On a model helicopter, a small tray of electronics runs under the tail boom, and its rear end needs holding to the boom. The boom is a 14 mm aluminium tube with a wall of only 0.35 mm and a drive belt running inside, so nothing may pass through it. Taking the boom's axis as datum, the tray's top face lies 12 mm below, and the tray has one countersunk hole for an M2 screw, 8 mm to the right. The tray carries a 17 g receiver and a 12 g gyro, and the gyro must not rattle or twist about the boom. The gyro is stuck on under the tray, and its foam pad covers the screw's head. The part has to slide on from the boom's end and come off again for repairs. We need 800 a year.

The tube can't be drilled and dents easily, so the part grips it all round: a slit ring, 4 mm thick, reamed to 14.03 mm. It is milled from 6061 flat bar, as a flat profile that needs no special tooling.

The ring's wall is about 1.2 mm, thin enough to close under one M2 screw across the 1.6 mm slit, 9.7 mm below the axis. The right ear widens into a foot that reaches down to the tray at 12 mm and takes the tray's screw from below. To take the clamp off the boom, the gyro is first peeled off to reach that screw. The left ear ends 0.2 mm higher, so it can close without rubbing on the tray.

The two threads cross at right angles in the same foot. The clamp screw's hole is therefore blind and stops about 0.8 mm short of the tray screw. Both threads are cut straight into the aluminium, so there are no loose nuts beside the electronics.

The part in CadQuery (millimetres):

```python
"""Tray clamp. Hangs the radio tray's tail end on the boom.

X is to the right, Y up and Z aft, from the boom's axis at the clamp's front face.
"""

from math import hypot
import cadquery as cq

PITCH = {1.6: 0.35, 2: 0.4, 2.5: 0.45, 3: 0.5}  # ISO metric coarse threads
M2_CLEAR = 2.2
LEAD, SLIT = 0.3, 1.6  # lead-in chamfers, and the slit of a clamp
SLIP = 0.03
lower_z = -12
member_t = 4
boom_d = 14
tray_clamp_y = 8
ear_half, clamp_z = 3.8, -9.7  # half the width over the ears, and the clamp screw's height
wall, blend = 1.2, 1.1


def tap_drill(d, depth):
    """Diameter and full depth of the hole under a blind thread."""
    return d - PITCH[d], depth + 2 * PITCH[d]


def tapped(d, depth):
    """A blind threaded hole, from the origin along Y."""
    core, full = tap_drill(d, depth)
    section = [(0, 0), (d / 2, 0), (d / 2, depth), (core / 2, depth), (core / 2, full), (0, full + 0.3 * core)]
    return cq.Workplane("XY").polyline(section).close().revolve(360, (0, 0, 0), (0, 1, 0))


def corner(x, y):
    return cq.selectors.NearestToPointSelector((x, y, member_t / 2))


right = tray_clamp_y + 2.2
foot = (
    cq.Workplane("XY")
    .polyline([(-ear_half, -3), (-ear_half, lower_z + 0.2), (0, lower_z + 0.2), (0, lower_z), (right, lower_z), (right, -4), (7, -1)])
    .close()
    .extrude(member_t)
    .edges("|Z").edges(corner(-ear_half, lower_z + 0.2)).fillet(0.5)
    .edges("|Z").edges(corner(right, lower_z)).fillet(0.5)
    .edges("|Z").edges(corner(right, -4)).fillet(2)
)

# A slit clamp on the boom, drawn in (x, y)
outer_r = boom_d / 2 + wall
ring = (
    cq.Workplane("XY")
    .circle(outer_r)
    .extrude(member_t)
    .union(foot)
    .edges("|Z")
    .filter(lambda e: abs(hypot(e.Center().x, e.Center().y) - outer_r) < 0.01 and e.Center().y < -0.01)
    .fillet(blend)
)

slit = cq.Workplane("XY").box(SLIT, 14, member_t, centered=(True, False, False)).translate((0, -14, 0))

bore_r = (boom_d + SLIP) / 2
bore = (
    cq.Workplane("XZ")
    .polyline([(0, 0), (bore_r + LEAD, 0), (bore_r, LEAD), (bore_r, member_t - LEAD), (bore_r + LEAD, member_t), (0, member_t)])
    .close()
    .revolve(360, (0, 0, 0), (0, 1, 0))
)

# A screw across a slit: free in the left ear, threaded in the right.
screw_at = (-ear_half, clamp_z, member_t / 2)
clearance = cq.Workplane("YZ", origin=screw_at).circle(M2_CLEAR / 2).extrude(ear_half)
clamp_thread = tapped(2, 2 * ear_half + 1.1).rotate((0, 0, 0), (0, 0, 1), -90).translate(screw_at)

tray_thread = tapped(2, 5).translate((tray_clamp_y, lower_z, member_t / 2))

result = ring.cut(bore).cut(slit).cut(clearance).cut(clamp_thread).cut(tray_thread)
```
